Seal a switch head to the front of a control panel against high-pressure hosing, at -25 to 60 °C. Quantity: 200,000 a year.

The head's 22 mm shank passes a hole of 22.3 to 22.7 mm. The hole has a locating notch 3.2 to 3.4 mm wide, whose far edge is 24.1 to 24.5 mm from the opposite side of the hole, and the seal must close round that too. The head's bezel has a recess for this part: its floor is 1.6 mm ahead of the panel face, and its outer wall is 27.8 mm across at the mouth and 27.6 at the floor. The bezel's rim lands on the panel and stops the clamping there. The part must stay on the shank while the fitter handles the head.

The notch decides the shape. Its corners lie about 13 mm from the shank's axis, or 13.6 with the largest notch and the shank against the far side of the hole, and the recess ends at 13.9, so the sealing has to happen in the last millimetre.

I put a bead there, 24.8 to 27.4 mm in diameter when free and 2 mm thick. In a 1.6 mm recess it is squeezed by 0.4 mm, or 20%, and the rim prevents more. Inside the bead, a web 0.8 mm thick reaches to the shank and leaves room for the rubber to spread.

The free bore is 21.5 mm, so the ring stretches about 2% and stays on. That also pushes the bead out to a radius of about 13.9 mm. This is 0.7 to 0.85 mm past the corners of the smallest notch, but only 0.3 mm past those of the largest when the shank sits against the far side of the hole. That margin is thin, and a jet test must confirm it, with the largest notch and the shank set that way.

Chloroprene suits water and weather. The stepped section is compression moulded, with a slight taper on the outside that leads it into the recess.

The model, in OpenSCAD:

```openscad
// Panel gasket. An L-ring, drawn free, wholly backed by the shoulder; its bead reaches past the D22 hole's 3.2 x 24.1 notch.

$fn = 180;

GAP = 0.2;
FILLET = 0.4;
LEAD_W = 0.15;
MOUTH_R = 13.9;  // gasket recess
SHOULDER_Z = 1.6;
SHANK_R = 11;
GASKET_STRETCH = 0.25;  // stretched on the shank, it spreads to the bezel's rim
GASKET_WEB = 0.8;
GASKET_R = 12.4;  // the bead, squeezed by a fifth when the bezel's rim meets the panel
GASKET_T = 2;

face_z = SHOULDER_Z - GASKET_T;
web_z = SHOULDER_Z - GASKET_WEB;
inner = SHANK_R - GASKET_STRETCH;
outer = MOUTH_R - GAP;

function unit(v) = v / norm(v);

// Arc of radius r that rounds the corner p between its neighbours a and b
function fillet(a, p, b, r, steps = 12) =
    let (
        u = unit(a - p),
        v = unit(b - p),
        half = acos(u * v) / 2,
        m = -unit(u + v),
        n = unit(u - v),
        centre = p - m * r / sin(half)
    )
    [for (i = [0 : steps])
        let (t = (90 - half) * (1 - 2 * i / steps))
        centre + r * (cos(t) * m + sin(t) * n)];

module section() {
    bead_face = [GASKET_R, face_z];
    rim_face = [outer, face_z];
    rim_top = [outer - LEAD_W, SHOULDER_Z];
    web_top = [inner, SHOULDER_Z];
    web_bottom = [inner, web_z];
    bead_root = [GASKET_R, web_z];

    polygon(concat(
        [bead_face, rim_face],
        fillet(rim_face, rim_top, web_top, FILLET / 2),
        fillet(rim_top, web_top, web_bottom, FILLET / 2),
        [web_bottom],
        fillet(web_bottom, bead_root, bead_face, FILLET / 2)
    ));
}

module gasket() {
    rotate_extrude() section();
}

gasket();
```
